A keyboard (400 x 132) and a mouse need a niche in the front of a gluing machine's stainless deck. Design the tray that forms its floor, back and sides.

Datum: cabinet top z 0, cabinet front face y 0, y to the rear, x from the middle. The cabinet's ledge supports you from y -100 to 66. The deck's opening is 825 wide and reaches back to y 64.5. Its underside is at z 79; towards the front the sheet rounds off (25 outside) and falls at 45 degrees to the ledge's front edge, where its upper face is at z 1.5. You will be joined to the deck along the opening. A steel bed plate begins at y 70.

Two USB leads go through the back at x 102 and 198; their plugs are 16 x 8, and the ways get rubber grommets that take 1.5 all round. Glue and cleaning cloths will reach it. 100 a year.

Because the shelf joins a stainless deck and gets wiped free of glue, I make it of stainless 304, 1.5 mm thick, laser cut and bent, with no coating to scratch.

The floor lies on the ledge, and three walls fold up from it: the back and two cheeks. Their outer faces are 828 mm apart, so the inner faces are flush with the 825 mm opening. The walls end at z 79, under the deck sheet, which covers their cut edges. The back's outer face is at y 66, 4 mm clear of the bed plate.

The cheeks' front edges slope at 45 degrees with a 25 mm radius at the top, and so follow the deck about 1 mm below it. The floor stops at y -95, 5 mm short of the ledge's edge.

The lead ways are 24 x 14 mm with 6 mm corners. With grommets they leave 21 x 11 mm, enough for the plug. They start 11 mm above the ledge, so a small spill doesn't reach them.

Bending leaves the two rear corners open, with a notch of 3 x 3 mm at the floor and a gap of about 0.4 mm from there up to z 79. A spill would run out there and over the ledge's rear edge into the cabinet. So after bending, both corners are TIG welded shut over their full height, and ground smooth inside and flush underneath, before the shelf is joined to the deck. The model shows them as bent, without the weld.

The model, in build123d:

```python
"""Keyboard shelf. x and z are as in the brief; y 0 is the back's outer face, which is the brief's y 66."""

import math
from collections import namedtuple
from build123d import *

SKIN, COVER = 2, 1.5  # sheet gauges; every sharp bend has an inside radius of one thickness
CABINET_TOP = 825
APRON = 100
Section = namedtuple("Section", "size wall r")
BEARER = Section(65, 4, 7)
FRAME_TOP = CABINET_TOP - SKIN
BED = 15
BED_GAP = 1
BED_TOP = FRAME_TOP + BEARER.size + BED_GAP + BED
CONSOLE_R = 25
NICHE_X, NICHE_Y = 414, 66
LEAD_XS = (102, 198)
LEAD_WAY, LEAD_WAY_Z, WAY_R = (24, 14), 18, 6  # with its grommet it passes a USB-A plug of 16 x 8
RIGHT = (1, 0, 0)
LEFT = (-1, 0, 0)
BACK = (0, 1, 0)
DOWN = (0, 0, -1)
SIDES = (-1, 1)
CUT = Mode.SUBTRACT


def plan(z=0):
    return Plane.XY.offset(z)


def front(y=0):
    return Plane.XZ.offset(-y)


def aim(origin, z, x=None):
    """A place with its z axis, and if given its x axis, along these ways."""
    return Plane(origin, x or (BACK if abs(z[0]) > 0.9 else RIGHT), z).location


def outline(*points):
    """A closed sketch through corners (u, v), or (u, v, radius) where they are rounded."""
    spots, path = [Vector(p[:2]) for p in points], []
    for k, (spot, point) in enumerate(zip(spots, points)):
        if len(point) == 2:
            path.append((spot,))
            continue
        a, b = (spots[k - 1] - spot).normalized(), (spots[(k + 1) % len(spots)] - spot).normalized()
        half, r = math.acos(a.dot(b)) / 2, point[2]
        path.append((spot + a * (r / math.tan(half)), spot + (a + b).normalized() * (r / math.sin(half) - r), spot + b * (r / math.tan(half))))
    with BuildSketch() as sketch:
        with BuildLine():
            for before, corner in zip(path[-1:] + path, path):
                if (corner[0] - before[-1]).length > 1e-6:
                    Line(before[-1], corner[0])
                if len(corner) == 3:
                    ThreePointArc(*corner)
        make_face()
    return sketch.sketch


def oblong(us, vs, r=0):
    return outline(*[(u, v, r) if r else (u, v) for u, v in ((us[0], vs[0]), (us[1], vs[0]), (us[1], vs[1]), (us[0], vs[1]))])


def span(size, middle=0):
    return middle - size / 2, middle + size / 2


def block(xs, ys, zs, r=0, mode=Mode.ADD):
    extrude(plan(zs[0]) * oblong(xs, ys, r), zs[1] - zs[0], mode=mode)


def flange(edge, length, angle, t, shape):
    """Folds a flange down from an edge (x along it, y outward, z out of the sheet's upper face); its shape starts where the bend ends."""
    revolve(edge * (Plane.XZ * oblong(span(length), (-t, 0))), Axis(edge * aim((0, 0, -2 * t), LEFT)), angle)
    extrude(edge * Pos(0, 0, -2 * t) * Rot(-angle, 0, 0) * Pos(0, 0, t) * shape, t)


bend, height = 2 * COVER, BED_TOP - CABINET_TOP - 2 * COVER
depth = NICHE_Y + APRON - bend - 5
with BuildPart() as part:
    block(span(2 * (NICHE_X - bend)), (-bend - depth, -bend), (0, COVER))  # the rear corners are TIG welded shut after bending, and drawn open
    flange(aim((0, -bend, 0), DOWN, LEFT), 2 * (NICHE_X - bend), 90, COVER, oblong(span(2 * (NICHE_X - COVER - 0.3)), (0, height)))
    for s in SIDES:
        cheek = [(-depth / 2 - 1.2, 0), (depth / 2, 0), (depth / 2 - height, height, CONSOLE_R), (-depth / 2 - 1.2, height)]
        flange(aim((s * (NICHE_X - bend), -bend - depth / 2, 0), DOWN, (0, s, 0)), depth, 90, COVER, outline(*[(-s * p[0], *p[1:]) for p in cheek]))
    for x in LEAD_XS:
        extrude(front() * oblong(*map(span, LEAD_WAY, (x, LEAD_WAY_Z)), WAY_R), COVER, mode=CUT)

result = part.part
```
